The hand lever of a small over-centre latch, on the side of a plastic ring. Datum: its rivet; x runs along the lever to the finger end, z toward the ring, mm.

- Rivet: Ø2.5, through a plastic boss 11.7 wide and R3.6.
- Wire bail: Ø2 ends enter from outside at (8.8, -1.9), 8.6 apart at their tips. The bail pulls with up to 300 N, and with 120 N at rest.
- Ring: its flat flank is 5 from the rivet. At rest the lever leans 25° to the flank, with the flank as its stop. The flank falls away from 12 below the rivet.
- The lever swings 175° from rest.
- A thumb may press or lift the free end with 50 N. Opening should take under 40 N.

Indoor panels, damp air. 20,000 pieces a year.

Pressed from 1 mm quarter-hard 304, the lever is a channel: two cheeks hold the rivet in double shear and one end of the bail each, and the web joins them under the thumb. The cheeks are 12.2 mm apart inside, 0.25 mm a side over the boss.

Each cheek has a straight heel cut at the 25° lean, so it lies flat on the ring's flank and fixes the rest position. The rivet eyes have a 3.5 mm radius and stay clear of the folds. The 2.5 mm bail holes come within about 0.4 mm of the folds, so they are drilled after bending.

A tapered tab, bent 12° away from the ring, gives the finger a hold about 30 mm from the rivet. With 50 N at its end, the 10.2 mm wide neck sees 50 x 5.9 / 1.7 = 174 MPa. The tab's free corners are rounded.

CAD program (FreeCAD, mm):

```python
"""Lever. A channel along x that turns about the y axis, with a finger tab."""

import math
import FreeCAD as App
import Part
from FreeCAD import Vector

R_RING = 55
PIVOT = (-60, -9)
SHEET = 1
LEVER_W = 14.2
LEVER_TILT = 25
WEB_Z, WEB_START, CHEEK_END = -5.5, 3.3, 23.5
EYE_R = -WEB_Z - 2 * SHEET  # the eyes stay clear of the folds
TAB_ROOT, TAB_L, TAB_W, TAB_ANGLE, TAB_R = 24.5, 4.5, (LEVER_W - 4 * SHEET, 6.4), 12, 2
BAIL_HOLE, BAIL_HOLE_D = (8.8, -1.9), 2.5
RIVET_D = 2.5

Y_AXIS = Vector(0, 1, 0)


def fold_arc(side, radius):
    """A quarter arc of the fold between the web and the cheek on one side."""
    y = LEVER_W / 2 - 2 * SHEET
    points = []
    for angle in (0, 45, 90):
        a = math.radians(angle)
        points.append(Vector(WEB_START, side * (y + radius * math.cos(a)), -EYE_R - radius * math.sin(a)))
    return Part.Arc(*points).toShape()


def make_cheek():
    """A cheek of the lever about its pivot. Its heel lies on the shell, past dead centre."""
    y = -LEVER_W / 2
    tilt = math.radians(LEVER_TILT)
    heel = [(x, (-R_RING - PIVOT[0]) / math.cos(tilt) - x * math.tan(tilt)) for x in (15, 8)]
    eye = [
        Vector(EYE_R * math.cos(math.radians(a)), y, EYE_R * math.sin(math.radians(a)))
        for a in (80, 175, 270)
    ]
    corners = [(CHEEK_END, -EYE_R), (CHEEK_END, -2.8), (21, -1.6)] + heel
    outline = Part.makePolygon([eye[2]] + [Vector(x, y, z) for x, z in corners] + [eye[0]])
    wire = Part.Wire([Part.Arc(*eye).toShape()] + outline.Edges)
    cheek = Part.Face(wire).extrude(Y_AXIS * SHEET)

    # round the corners along the top, from the front end to the heel
    edges = []
    for e in cheek.Edges:
        c = e.CenterOfMass
        if abs(c.y - y - SHEET / 2) < 1e-4 and c.x > 7 and c.z > -EYE_R + 0.1:
            edges.append(e)
    cheek = cheek.makeFillet(1, edges)

    rivet_hole = Part.makeCylinder((RIVET_D + 0.1) / 2, 3 * SHEET, Vector(0, y - SHEET, 0), Y_AXIS)
    bail_hole = Part.makeCylinder(
        BAIL_HOLE_D / 2, 3 * SHEET, Vector(BAIL_HOLE[0], y - SHEET, BAIL_HOLE[1]), Y_AXIS
    )
    return cheek.cut(rivet_hole).cut(bail_hole)


def kick_point(radius, angle):
    """A point of the bend between the neck and the tab."""
    a = math.radians(angle)
    return Vector(
        TAB_ROOT + radius * math.sin(a), -TAB_W[0] / 2, WEB_Z - TAB_R + radius * math.cos(a)
    )


# web with its two folds
outer_left, outer_right = fold_arc(-1, 2 * SHEET), fold_arc(1, 2 * SHEET)
inner_left, inner_right = fold_arc(-1, SHEET), fold_arc(1, SHEET)


def fold_ends(arc):
    """The cheek end and the web end of a fold arc."""
    return sorted([v.Point for v in arc.Vertexes], key=lambda p: -p.z)


web_wire = Part.Wire([
    outer_left,
    Part.makeLine(fold_ends(outer_left)[1], fold_ends(outer_right)[1]),
    outer_right,
    Part.makeLine(fold_ends(outer_right)[0], fold_ends(inner_right)[0]),
    inner_right,
    Part.makeLine(fold_ends(inner_right)[1], fold_ends(inner_left)[1]),
    inner_left,
    Part.makeLine(fold_ends(inner_left)[0], fold_ends(outer_left)[0]),
])
web = Part.Face(web_wire).extrude(Vector(CHEEK_END - WEB_START, 0, 0))

# cheeks
cheek = make_cheek()
other_cheek = cheek.translated(Vector(0, LEVER_W - SHEET, 0))

# neck, bent down towards the tab
top = [kick_point(TAB_R + SHEET, a) for a in (0, TAB_ANGLE / 2, TAB_ANGLE)]
bottom = [kick_point(TAB_R, a) for a in (TAB_ANGLE, TAB_ANGLE / 2, 0)]
neck_top = Vector(CHEEK_END, -TAB_W[0] / 2, WEB_Z + SHEET)
neck_bottom = Vector(CHEEK_END, -TAB_W[0] / 2, WEB_Z)
neck_wire = Part.Wire([
    Part.makeLine(neck_top, top[0]),
    Part.Arc(*top).toShape(),
    Part.makeLine(top[2], bottom[0]),
    Part.Arc(*bottom).toShape(),
    Part.makeLine(bottom[2], neck_bottom),
    Part.makeLine(neck_bottom, neck_top),
])
neck = Part.Face(neck_wire).extrude(Y_AXIS * TAB_W[0])

# finger tab
tab_points = [
    Vector(0, -TAB_W[0] / 2, -SHEET / 2),
    Vector(TAB_L, -TAB_W[1] / 2, -SHEET / 2),
    Vector(TAB_L, TAB_W[1] / 2, -SHEET / 2),
    Vector(0, TAB_W[0] / 2, -SHEET / 2),
]
tab = Part.Face(Part.makePolygon(tab_points + tab_points[:1])).extrude(Vector(0, 0, SHEET))
tab_corners = [
    e for e in tab.Edges if abs(e.CenterOfMass.z) < 1e-4 and e.CenterOfMass.x > TAB_L - 0.01
]
tab = tab.makeFillet(SHEET, tab_corners)
kick_end = kick_point(TAB_R + SHEET / 2, TAB_ANGLE)
tab.Placement = App.Placement(Vector(kick_end.x, 0, kick_end.z), App.Rotation(Y_AXIS, TAB_ANGLE))

result = web.multiFuse([cheek, other_cheek, neck, tab]).removeSplitter()
Part.show(result)
```
